This part rotates a robotic thumb in the palm and carries its swing joint. Datum: ball centre, z outward on the rotation axis, y on the swing axis; mm.
- Bearing: bronze, bore 37, front face z -7. The frame's back face is at z -12.5. A wheel behind it closes the bearing: M2 at (x,y) (5,±11.5) (-12,-8), 2 mm dowels (-3,±14.5).
- Neck: 14 wide, on a 3 mm pin in 4x1.9 bushes; its sector has radius 9.05, 6 wide, but only 8.4 at its back, which passes the cable tube. Stop pin, 2 mm, at (x,z) (-5.3,-3.7).
- Worm along z at x 12.05: 9.2 across, z -4.7 to 3.7; 8x3.5 bearing and 4x1.9 bush in front, 9x4 bearing and M10x0.5 plug behind. Motor face z -11.5, M1.6 at (7.55,±6.4).
- Cable tube: 9 mm at (-11.5,2.5).
- Side caps seat at y ±12.7, M1.6 at x ±4.4, z -1.
- A moving cover, inner radius 19, 24.4 wide, leaves a gap at +x to close.
- Swing torque 1.85 N m continuous, 2.4 N m peak; 600 yearly.

Bearing, worm and swing pin must stay true to each other under 2.4 N m, so they share one piece of 7075. Its journal is turned; the ears, worm tower and holes are milled. The journal is hard anodised because it runs in bronze.

The journal is 36.9 mm, 0.1 mm under the bearing's bore. It reaches from the shoulder at z -7 to z -12.6, so the wheel bolted there has 0.1 mm of end play on the frame. The shoulder's flange is 41 mm across.

Two ears, from y 7.05 to 12.7, hold the neck with 0.05 mm on each side. Being 5.65 mm thick, they have room for the pin's bushes and the cap screws. A round dish between them clears the sector.

The worm stands in a round tower, open toward the sector. Beside it, a curved hood fills the gap under the moving cover's end and stays inside its 19 mm radius.

The part in build123d (millimetres):

```python
"""Thumb carrier."""

import math
from functools import cache
from types import SimpleNamespace as Sizes
from build123d import *

FRAME_Y = (-8.5, -4.5)
PIN_TIGHT = 2
PIVOT_BUSH = (4, 1.9)
MODULE = 0.7
WORM_R = 4
SECTOR_TEETH = 22
WHEEL_TEETH = 58
SHIFTS = {SECTOR_TEETH: 0.5, WHEEL_TEETH: 0}
WORM_OFFSET, WHEEL_OFFSET = (WORM_R + MODULE * (teeth / 2 + shift) for teeth, shift in SHIFTS.items())
WORM_ENDS = (-4.7, 3.7)
WORM_ROOM = 9.5
TOWER_R = 5.9
THRUSTS = {"F3-8M": (3, 8, 3.5), "F4-9M": (4, 9, 4)}
TOP_THRUST, LOW_THRUST = THRUSTS.values()
PLUG = (10, 2.8)
THREAD_RUN = 0.8
SECTOR_ROOM = 9.8
GEARHEAD_D = 12
MOTOR_SCREWS = [(-4.4, -6.3), (4.4, -6.3)]
FOLDED_SCREWS = [(-6.4, -4.5), (6.4, -4.5)]
BALL_AT = (20, -17, 99.5)
BALL_R = 20
BAND_HALF = 12.2
SWING_STOP = (-5.3, -3.7)
THUMB_RING, RING_FLANGE = (39, 37, 4.5), (41.5, 0.8)  # plain slewing bearing: seat, bore and length
RING_PLAY = 0.1  # hard anodising takes 0.025 of it each way, and pressing the ring up to 0.017 more across
RING_Y = FRAME_Y[1] - THUMB_RING[2] - 0.2
CARRIER_Z = BALL_AT[1] - FRAME_Y[1] - RING_PLAY, BALL_AT[1] - RING_Y + RING_FLANGE[1], -5.2  # rear face, shoulder, front face
CARRIER_FLANGE_D, CARRIER_EARS, CARRIER_DISH, HOOD_BORE = 41, (7.05, 12.7), 3.9, 31
CAP_SCREW = (4.4, -1)
WHEEL_SCREWS, WHEEL_DOWELS, CABLE_WAY = [(5, -11.5), (5, 11.5), (-12, -8)], [(-3, -14.5), (-3, 14.5)], ((-11.5, 2.5), 9)


def outline(*corners):
    """A face through corners (u, v), or (u, v, radius) where they are rounded."""
    points, stops, edges = [Vector(*c[:2]) for c in corners], [], []
    for k, corner in enumerate(corners):
        here = points[k]
        if len(corner) == 2:
            stops.append((here,))
            continue
        back, on = (points[k - 1] - here).normalized(), (points[(k + 1) % len(points)] - here).normalized()
        half, radius = math.radians(back.get_angle(on)) / 2, corner[2]
        reach = radius / math.tan(half)
        stops.append((here + back * reach, here + (back + on).normalized() * (radius / math.sin(half) - radius), here + on * reach))
    for stop, following in zip(stops, stops[1:] + stops[:1]):
        edges += [Edge.make_three_point_arc(*stop)] if len(stop) == 3 else []
        if (following[0] - stop[-1]).length > 1e-6:
            edges.append(Edge.make_line(stop[-1], following[0]))
    return Face(Wire(edges))


def rect(u0, u1, v0, v1, radius=0):
    return outline(*[(u, v, radius)[:3 if radius else 2] for u, v in ((u0, v0), (u1, v0), (u1, v1), (u0, v1))])


def disc(at, radius):
    return Face(Wire.make_circle(radius, Plane((*at, 0))))


def along(axis, face, a=-99, b=99):
    """A sketch extruded from a to b. Its (u, v) are (y, z) along x, (x, z) along y and (x, y) along z."""
    a, b = sorted((a, b))
    plane = {"x": Plane.YZ.offset(a), "y": Plane.XZ.offset(-b), "z": Plane.XY.offset(a)}[axis]
    return Solid.extrude(plane * face, plane.z_dir * (b - a))


def pair(axis, face, a, b):
    return along(axis, face, a, b), along(axis, face, -a, -b)


def rod(axis, at, d, a=-99, b=99):
    return along(axis, disc(at, d / 2), a, b)


def spun(*corners):
    """A profile of (radius, z) revolved about z."""
    return Solid.revolve(Plane.XZ * outline(*corners), 360, Axis.Z)


def join(*solids):
    add(list(solids))


def cut(*solids):
    add(list(solids), mode=Mode.SUBTRACT)


def worm_stack(more=0):
    """Heights along a worm: the ends of its thread, the backs of its thrust bearings, the housing's top and the motor's seat."""
    low, high = WORM_ENDS[0] - more, WORM_ENDS[1] + more
    floor, roof = low - LOW_THRUST[2], high + TOP_THRUST[2]
    return Sizes(low=low, high=high, floor=floor, roof=roof, top=roof + PIVOT_BUSH[1], seat=floor - PLUG[1])


def worm_bore(more=0, screws=MOTOR_SCREWS):
    """The top bush's seat, room for worm and thrust bearings, the plug's M10 x 0.5 thread and the motor's two M1.6."""
    s, bush, top, room, thread = worm_stack(more), PIVOT_BUSH[0] / 2, TOP_THRUST[1] / 2 + 0.1, WORM_ROOM / 2, PLUG[0] / 2
    bore = spun((0, s.top + 1), (bush, s.top + 1), (bush, s.roof), (top, s.roof), (top, s.high + 0.1), (room, s.high + 0.1),
                (room, s.floor + THREAD_RUN), (thread, s.floor + THREAD_RUN), (thread, s.seat), (0, s.seat))
    return [bore, *[rod("z", at, 1.6, s.seat, s.seat + 4) for at in screws]]


def worm_tower(foot):
    s, neck = worm_stack(), TOP_THRUST[1] / 2 + 1.1
    return spun((0, foot), (TOWER_R, foot), (TOWER_R, s.high + 1.2), (neck, s.high + 1.2), (neck, s.top, 1.9), (0, s.top))


def sector_dish(half, corner):
    return Plane((0, 0, 0), x_dir=(0, -1, 0), z_dir=(1, 0, 0)) * spun((0, -half), (SECTOR_ROOM, -half, corner), (SECTOR_ROOM, half, corner), (0, half))


def motor_way(a=-99, b=99, end=WORM_OFFSET + GEARHEAD_D / 2 + 0.3):
    """Room for the swing motor's flange."""
    near, half = WORM_OFFSET + FOLDED_SCREWS[1][1] - 2.1, FOLDED_SCREWS[1][0] + 2.1
    return along("z", outline((near, -half, 2), (near + 4, -half, 3), (end, -5.8, 5.5), (end, 5.8, 5.5), (near + 4, half, 3), (near, half, 2)), a, b)


CARRIER_JOURNAL = THUMB_RING[1] - RING_PLAY


@cache
def make_thumb_carrier():
    (rear, shoulder, front), journal, flange = CARRIER_Z, CARRIER_JOURNAL / 2, CARRIER_FLANGE_D / 2
    with BuildPart() as carrier:
        join(spun((0, rear), (journal - 0.3, rear), (journal, rear + 0.5), (journal, shoulder), (flange, shoulder), (flange, front - 0.6), (18.1, front - 0.6), (18.1, front), (0, front)))
        join(Pos(X=WORM_OFFSET) * worm_tower(front))
        hood = spun((0, front), (18.1, front), (18.1, 5.2, 8), (HOOD_BORE / 2 + 1, worm_stack().top), (0, worm_stack().top))
        hollow = disc((0, 0), HOOD_BORE / 2) & rect(-BALL_R, WORM_OFFSET, -BALL_R, BALL_R)
        join(hood & along("z", (rect(0, BALL_R, -BAND_HALF, BAND_HALF) - hollow).face()))  # it closes the ball under the end of the band
        join(*pair("y", outline((-7.8, front), (6.6, front), (6.6, 1, 2), (2, 4, 3), (-2, 4, 3), (-7.8, 0.2, 2)), *CARRIER_EARS))
        cut(Rot(Z=-90) * sector_dish(CARRIER_DISH, 2.1), *[Rot(Z=-90) * Pos(Y=WORM_OFFSET) * hole for hole in worm_bore(screws=FOLDED_SCREWS)])
        cut(motor_way(rear, worm_stack().seat, 30), rod("z", *CABLE_WAY, rear, front))
        cut(rod("y", (0, 0), PIVOT_BUSH[0]), rod("y", SWING_STOP, PIN_TIGHT), *[rod("y", (side * CAP_SCREW[0], CAP_SCREW[1]), 1.6) for side in (-1, 1)])
        cut(*[rod("z", at, 2, rear, rear + 6.8) for at in WHEEL_SCREWS], *[rod("z", at, PIN_TIGHT) for at in WHEEL_DOWELS])
    return carrier.part


result = make_thumb_carrier()
```
